Each side of a welding robot's forearm has a belt drive that must be kept from spatter, dust and knocks. One cover should fit both sides. Measured from the wrist's cross axis on the forearm's flat side face, the front pulley is on that axis, and the rear one is 321 mm behind on one side and 390 on the other. With its screws, the drive stands up to 43 mm off the face. Belt and pulleys keep within 21 mm of their line. On one side the front pulley's reducer, 74 mm across, stands 21 mm off the face, in a recess 97 mm across. The motor's plate lies from 281 to 430 mm behind, 92 mm wide, and is 21 mm high with its screws. The cover may rise 60 mm, since the arm works in narrow pockets. It comes off whenever a belt is changed. Four a station make 240 a year.

Spatter rules out a thin plastic hood, so the cover is a 4 mm shell of A356, sand-cast with its open side up. At 240 a year that needs only a pattern.

It is 510 mm long, from 54 mm ahead of the axis to 456 mm behind, so either rear pulley fits. It is symmetrical about the belt's line, which lets one casting serve both sides. The front is rounded about the wrist's axis. It rises 49 mm there; under the roof 45 mm are free, 2 mm more than the drive needs.

Six M4 screws hold it, in pairs 66, 235 and 440 mm behind the axis. Solid bosses along the side walls take them. Their heads sink in 9 mm holes to lugs 8 mm thick, so short screws do and spatter can't reach the heads easily. Only the rim is faced, from 3 mm of stock, to close flat on the forearm. Bosses with straight sides, 45 mm deep, would tear the sand, so theirs have the walls' 1.5 degrees. That widens them toward the roof by 1.2 mm a side and still clears the drive: the rear pair comes nearest, 1.3 mm behind the motor's plate at the height of its screws.

The model, in CadQuery:

```python
"""Side cover."""

import math
import cadquery as cq

CLEAR = {3: 3.4, 4: 4.5, 5: 5.5, 6: 6.6, 8: 9, 10: 11, 12: 13.5, 16: 17.5}  # clearance holes
STOCK = 3
SIDE_COVER_H = 49
SIDE_SCREWS = [(s, t * side) for s, t in ((-66, 34), (-235, 40), (-440, 30)) for side in (-1, 1)]


def section(x, w, h, mid, slope, n=5):
    """The outline across X at x: w to each side at height mid, h high. n: 2 an ellipse, 3 full, 6 nearly square. The sides lean in from mid by slope, the draft."""
    high = h - mid
    lean = min(slope * high, 0.6 * w)
    turns = [k * math.pi / 400 for k in range(401)]
    rise = [abs(math.sin(t)) ** (2 / n) if 0 < k < 400 else 0 for k, t in enumerate(turns)]
    fine = [
        cq.Vector(x, (w - lean * r) * math.copysign(abs(math.cos(t)) ** (2 / n), math.cos(t)), mid + high * r)
        for t, r in zip(turns, rise)
    ]
    run = [0]
    for a, b in zip(fine, fine[1:]):
        run.append(run[-1] + (b - a).Length)
    points = [fine[0]]
    for k in range(1, 12):
        s = run[-1] * k / 12
        i = max(j for j, length in enumerate(run) if length <= s)
        points.append(fine[i] + (fine[i + 1] - fine[i]) * ((s - run[i]) / (run[i + 1] - run[i])))
    points.append(fine[-1])
    ways = [cq.Vector(0, -lean, way * high).normalized() * (run[-1] / 12) for way in (1, -1)]
    arch = cq.Edge.makeSpline(points, tangents=ways, parameters=list(range(13)), scale=False)
    base = cq.Edge.makeLine(cq.Vector(x, -w, mid), cq.Vector(x, w, mid))
    return cq.Wire.assembleEdges([arch, base])


def rounded(x, w, h, depth):
    """Rows that close the end at x over depth: a barrel about z, which narrows at its tip, for draft."""
    return [
        (x + depth * (1 - math.sqrt(1 - f * f)), w * f, -STOCK + (h + STOCK) * (1 - (1 - f) ** 4 * 1.3))
        for f in (0.12, 0.2, 0.3, 0.4, 0.5, 0.6, 0.7, 0.8, 0.87, 0.93, 0.97, 0.99, 1)
    ]


def even(rows):
    """Rows at even steps, on curves that pass through the given ones and never overshoot them: a loft through uneven sections bulges."""
    steps = [math.hypot(b[0] - a[0], max(abs(v - u) for u, v in zip(a[1:], b[1:]))) for a, b in zip(rows, rows[1:])]
    rates = [[(v - u) / h for u, v in zip(a, b)] for a, b, h in zip(rows, rows[1:], steps)]
    slopes = [
        rates[0],
        *([2 * p * q / (p + q) if p * q > 0 else 0 for p, q in zip(a, b)] for a, b in zip(rates, rates[1:])),
        rates[-1],
    ]
    out, count = [], min(max(round(sum(steps) / 15), 20), 40)
    for i in range(count):
        s, k = i * sum(steps) / (count - 1), 0
        while k < len(steps) - 1 and s > steps[k]:
            s, k = s - steps[k], k + 1
        t, h = s / steps[k], steps[k]
        out.append([
            (1 + 2 * t) * (1 - t) ** 2 * a + t * (1 - t) ** 2 * h * p + t * t * (3 - 2 * t) * b + t * t * (t - 1) * h * q
            for a, b, p, q in zip(rows[k], rows[k + 1], slopes[k], slopes[k + 1])
        ])
    return out


def laid(rows, wall, start, end):
    """Even rows, moved in by the wall and closed at both ends."""
    inner = []
    for k, (x, *sizes) in enumerate(rows):
        a, b = rows[max(k - 1, 0)], rows[min(k + 1, len(rows) - 1)]
        inner.append((x, *(v - wall * math.hypot(1, (b[i] - a[i]) / (b[0] - a[0])) for i, v in enumerate(sizes, 1))))
    (x0, w0, h0), (x1, w1, h1) = inner[0], inner[-1]
    first = rounded(x0 + wall, w0, h0, start - wall)
    last = rounded(x1 - wall, w1, h1, wall - end)
    return even(first + inner[1:-1] + last[::-1])


def body(rows, wall=0.0, start=22, end=54, draft=1.5):
    """A smooth solid along X through rows (x, half width, height), with a flat bottom and ends that are rounded over start and end.
    With wall: the room inside, which reaches 1 past the bottom."""
    rows = laid(rows, wall, start, end)
    mid = -STOCK - (1 if wall else 0)
    wires = []
    for k, (x, w, h) in enumerate(rows):
        a, b = rows[max(k - 1, 0)], rows[min(k + 1, len(rows) - 1)]
        steep = min(math.hypot(1, abs(b[1] - a[1]) / (b[0] - a[0])), 4)
        wires.append(section(x, w, h, mid, math.tan(math.radians(draft)) * steep))
    return cq.Workplane(obj=cq.Solid.makeLoft(wires))


SIDE_ROWS = [(-456, 52, 46), (-415, 56, 48), (-300, 56, 48), (-150, 46, 47), (-66, 50, SIDE_COVER_H), (54, 54, SIDE_COVER_H)]
SIDE_WALL, SIDE_LUG = 4, 8


def side_cover_core():
    """The room inside, less the screws' bosses."""
    core = body(SIDE_ROWS, SIDE_WALL)
    for x, y in SIDE_SCREWS:
        back = 30 if x == SIDE_SCREWS[-1][0] else 0  # the last pair fills the corners
        boss = (
            cq.Workplane("XY", origin=(x - back / 2, y + math.copysign(15, y), -STOCK - 2))
            .placeSketch(cq.Sketch().rect(16 + back, 46).vertices().fillet(7.9))
            .extrude(SIDE_COVER_H + STOCK + 2, taper=-1.5)  # the walls' draft: wider toward the roof
        )
        core = core.cut(boss)
    return core


cover = body(SIDE_ROWS).cut(side_cover_core())

# the rim, faced
cover = cover.cut(cq.Workplane("XY", origin=(-200, 0, -STOCK)).rect(520, 120).extrude(STOCK))

# the screws' holes and seats
cover = (
    cover.copyWorkplane(cq.Workplane("XY", origin=(0, 0, SIDE_COVER_H)))
    .pushPoints(SIDE_SCREWS)
    .cboreHole(CLEAR[4], 9, SIDE_COVER_H - SIDE_LUG)
)

result = cover
```
